- Joins the end of a gas spring to a pin, so that the spring can swing. Datum: the spring's end flange.
- Flange: 96 square, four M8 threads at (±30, ±36) mm.
- Pin axis 78 mm above the flange, square to the spring, with a 35 × 72 × 27 ball bearing centred on the spring's line.
- The pin's collar, 86 across, stands 32 from the bearing's middle on one side. Its 44 mm shoulder runs from there to the inner ring.
- The spring always pushes, with 15 to 23 kN.
- It swings through about 110° at the lower end.
- Indoors, dusty. Four per robot: 1,600 a year.

The spring only pushes, so the bearing always presses toward the flange and the screws carry almost none of it. The metal belongs between bearing and foot: 42 mm of it there, and a 9 mm wall round the rest. Pressure under the ring is 23,000 / (72 × 27) = 12 MPa.

At 1,600 a year a small sand casting in ductile iron saves milling this shape from a block. Only the foot, the eye's bore and one side face of the eye are machined.

The foot is 96 square and 14 thick, with four 9 mm holes. The seat is bored 0.025 under size, so the outer ring is pressed in and can't creep. A lip of 62 bore stops the ring exactly on the spring's line, and lets the 44 mm shoulder through. On the lip's side the eye ends 23 from the spring's line at the pin's height, which leaves 9 mm to the collar. The draft of that side takes the gap down to 8 mm at the collar's lower edge.

CAD program (FreeCAD, mm):

```python
"""Spring eye."""

import math
import FreeCAD as App
import Part
from FreeCAD import Vector

DRAFT = 1.5
STOCK = 3  # under the foot; the eye's machined side has 3 to 5, and its bore is cut from the solid
LEAD = 1  # lead-in chamfer of seats
EYE_HALF = 23
EYE_LIP_D = 62
EYE_BEARING_D = 72
EYE_BEARING_W = 27
EYE_HEIGHT, EYE_FOOT, EYE_FOOT_T, EYE_SCREWS = 78, 96, 14, (30, 36)
EYE_SEAT, EYE_FIT = -EYE_BEARING_W / 2, 0.025  # the lip that puts the bearing on the spring's axis, and its interference
CLEARANCE = {8: 9}
SLOPE = math.tan(math.radians(DRAFT))


def corners(x, y):
    return [(x, y), (-x, y), (-x, -y), (x, -y)]


def foot_outline(z):
    """The foot's outline at height z, drawn in by the draft from the underside of the casting."""
    inset = SLOPE * (z + STOCK)
    r = 8 - inset
    c = EYE_FOOT / 2 - 8
    h = c + r
    arcs = [Part.makeCircle(r, Vector(x, y, z), Vector(0, 0, 1), 90 * k, 90 * k + 90)
            for k, (x, y) in enumerate(corners(c, c))]
    lines = [Part.makeLine(Vector(*a, z), Vector(*b, z))
             for a, b in [((c, h), (-c, h)), ((-h, c), (-h, -c)), ((-c, -h), (c, -h)), ((h, -c), (h, c))]]
    return Part.Wire([e for pair in zip(arcs, lines) for e in pair])


def eye_casting():
    # front outline: round the eye, with flanks tangent to a larger circle below the foot
    top_r, low_r, low_z = EYE_FOOT / 2 - 3, EYE_FOOT / 2 + 1, -STOCK - 50
    lean = (low_r - top_r) / (EYE_HEIGHT - low_z)
    across = math.sqrt(1 - lean * lean)
    y = -EYE_HALF - 3
    top_right = Vector(top_r * across, y, EYE_HEIGHT + top_r * lean)
    top_left = Vector(-top_r * across, y, EYE_HEIGHT + top_r * lean)
    low_right = Vector(low_r * across, y, low_z + low_r * lean)
    low_left = Vector(-low_r * across, y, low_z + low_r * lean)
    outline = Part.Wire([
        Part.Arc(top_right, Vector(0, y, EYE_HEIGHT + top_r), top_left).toShape(),
        Part.makeLine(top_left, low_left),
        Part.makeLine(low_left, low_right),
        Part.makeLine(low_right, top_right),
    ])
    eye = Part.Face(outline).extrude(Vector(0, 2 * (EYE_HALF + 3), 0))

    # side outline, with the draft on both faces of the eye
    height = EYE_HEIGHT + 55
    wide = EYE_HALF + 2
    narrow = wide - SLOPE * height
    side = Part.makePolygon([
        Vector(-70, -wide, 0), Vector(-70, wide, 0),
        Vector(-70, narrow, height), Vector(-70, -narrow, height),
        Vector(-70, -wide, 0),
    ])
    eye = eye.common(Part.Face(side).extrude(Vector(140, 0, 0)))

    foot = Part.makeLoft([foot_outline(-STOCK), foot_outline(EYE_FOOT_T)], True, True)
    foot = foot.makeFillet(2, [e for e in foot.Edges if e.CenterOfMass.z > EYE_FOOT_T - 0.01])
    return eye.fuse(foot).removeSplitter()


def eye_bore():
    """The seats in the eye, turned from their half section (r, distance along the axis toward -y)."""
    r = (EYE_BEARING_D - EYE_FIT) / 2
    face = EYE_HALF - 4
    profile = [
        (0, -EYE_HALF - 3), (EYE_LIP_D / 2, -EYE_HALF - 3), (EYE_LIP_D / 2, EYE_SEAT),
        (r, EYE_SEAT), (r, face - LEAD), (r + LEAD, face),
        (82 / 2, face), (82 / 2, face + 8), (0, face + 8),
    ]
    points = [Vector(x, -a, EYE_HEIGHT) for x, a in profile]
    section = Part.Face(Part.makePolygon(points + points[:1]))
    return section.revolve(Vector(0, 0, EYE_HEIGHT), Vector(0, 1, 0), 360)


blank = eye_casting()

size = EYE_FOOT + 4
underside = Part.makeBox(size, size, STOCK + 1, Vector(-size / 2, -size / 2, -STOCK - 1))
holes = [Part.makeCylinder(CLEARANCE[8] / 2, EYE_FOOT_T + 3, Vector(x, y, -1)) for x, y in corners(*EYE_SCREWS)]

piece = blank.cut(underside).cut(eye_bore())
for hole in holes:
    piece = piece.cut(hole)

result = piece.removeSplitter()
Part.show(result)
```
